A wheel is needed for the middle stage of a robot arm's oil-filled gear train. It sits on a 26.04 mm shaft seat, with a keyway 8 mm wide and 4 mm deep, between the shaft's shoulder and a roller bearing 28 mm from it. The bearing's fixed outer ring begins at 43.8 mm diameter. A 17-tooth pinion of module 2 drives the wheel from 83 mm away; its teeth cover the space from the shoulder to 26 mm. On the shoulder's other side, 2 mm off, turns a large gear that reaches within 19 mm of this shaft's axis. Torque is 154 Nm rated and 383 Nm at peak, at up to 170 rpm. Quantity: 300 a year.

The 83 mm centre distance gives 66 teeth, 136 mm over the tips. The wheel therefore overlaps the large gear beyond the shoulder and must clear it sideways. I start the teeth 2 mm behind the shoulder, which leaves 4 mm between the two gears.

The toothed rim is 22 mm wide and lies wholly within the pinion's face. At peak it carries 383 / 0.066 = 5.8 kN. For that I take 16MnCr5, turned, hobbed and case-hardened, with bore and flanks ground afterwards.

Hubs of 40 mm project 2 mm in front and 4 mm behind, so the wheel fills the 28 mm between shoulder and bearing. At 40 mm they stay inside the bearing's fixed ring.

A 26 mm bore gives 0.04 mm of interference. Under the teeth that is about 150 MPa and, at friction 0.12, a grip of some 380 Nm. The press fit thus carries normal running without play, and the key secures the peaks.

The part in CadQuery (millimetres):

```python
"""Lay wheel, about z. The shaft's shoulder is at z = -314, the bearing at z = -342."""

import math
import cadquery as cq


def polar(radius, angle):
    return radius * math.cos(math.radians(angle)), radius * math.sin(math.radians(angle))


BACKLASH = 0.05
LAY_WHEEL = (2, 66)  # module, teeth
LAY_KEY = (8, 3.3)  # DIN 6885 A: width, depth in hub


def tip(gear):
    module, teeth = gear
    return module * (teeth / 2 + 1)


LID_FLOOR = -342
SHOULDER = -314
WHEEL_BORE = 26


def tooth_gaps(gear, start, end):
    """The space round an involute spur gear of 20 degrees, with a tooth on +x."""
    m, z = gear
    base, root, angle = m * z / 2 * math.cos(math.radians(20)), m * (z / 2 - 1.25), math.radians(20)

    def half(r):
        roll = math.acos(base / r)
        return math.degrees((math.pi * m / 2 - BACKLASH) / (m * z) + math.tan(angle) - angle - math.tan(roll) + roll)

    radii = (root, (3 * root + 2 * tip(gear)) / 5, tip(gear))
    gaps = cq.Workplane("XY", origin=(0, 0, start)).circle(tip(gear) + 2)
    for k in range(z):
        middle = 360 * k / z
        rising = [polar(r, middle - half(r)) for r in radii]
        falling = [polar(r, middle + half(r)) for r in reversed(radii)]
        gaps = gaps.lineTo(*rising[0]) if k else gaps.moveTo(*rising[0])
        gaps = gaps.threePointArc(*rising[1:]).lineTo(*falling[0]).threePointArc(*falling[1:])
    return gaps.close().extrude(end - start)


HUB_D = 40
EDGE = 0.5
LAY_TEETH = (-338, -316)

# A turned blank round a bore, with the outer corners and the bore's mouths chamfered
hub_r, tip_r, bore_r = HUB_D / 2, tip(LAY_WHEEL), WHEEL_BORE / 2
blank = (
    cq.Workplane("XZ")
    .polyline([
        (hub_r - EDGE, LID_FLOOR),
        (hub_r, LID_FLOOR + EDGE),
        (hub_r, LAY_TEETH[0]),
        (tip_r - EDGE, LAY_TEETH[0]),
        (tip_r, LAY_TEETH[0] + EDGE),
        (tip_r, LAY_TEETH[1] - EDGE),
        (tip_r - EDGE, LAY_TEETH[1]),
        (hub_r, LAY_TEETH[1]),
        (hub_r, SHOULDER - EDGE),
        (hub_r - EDGE, SHOULDER),
        (bore_r + EDGE, SHOULDER),
        (bore_r, SHOULDER - EDGE),
        (bore_r, LID_FLOOR + EDGE),
        (bore_r + EDGE, LID_FLOOR),
    ])
    .close()
    .revolve(360, (0, 0, 0), (0, 1, 0))
)

key_width, key_way = LAY_KEY
keyway = (
    cq.Workplane("XY", origin=(0, 0, LID_FLOOR - 1))
    .box(bore_r + key_way, key_width, SHOULDER - LID_FLOOR + 2, centered=(False, True, False))
)

result = blank.cut(tooth_gaps(LAY_WHEEL, *LAY_TEETH)).cut(keyway)
```
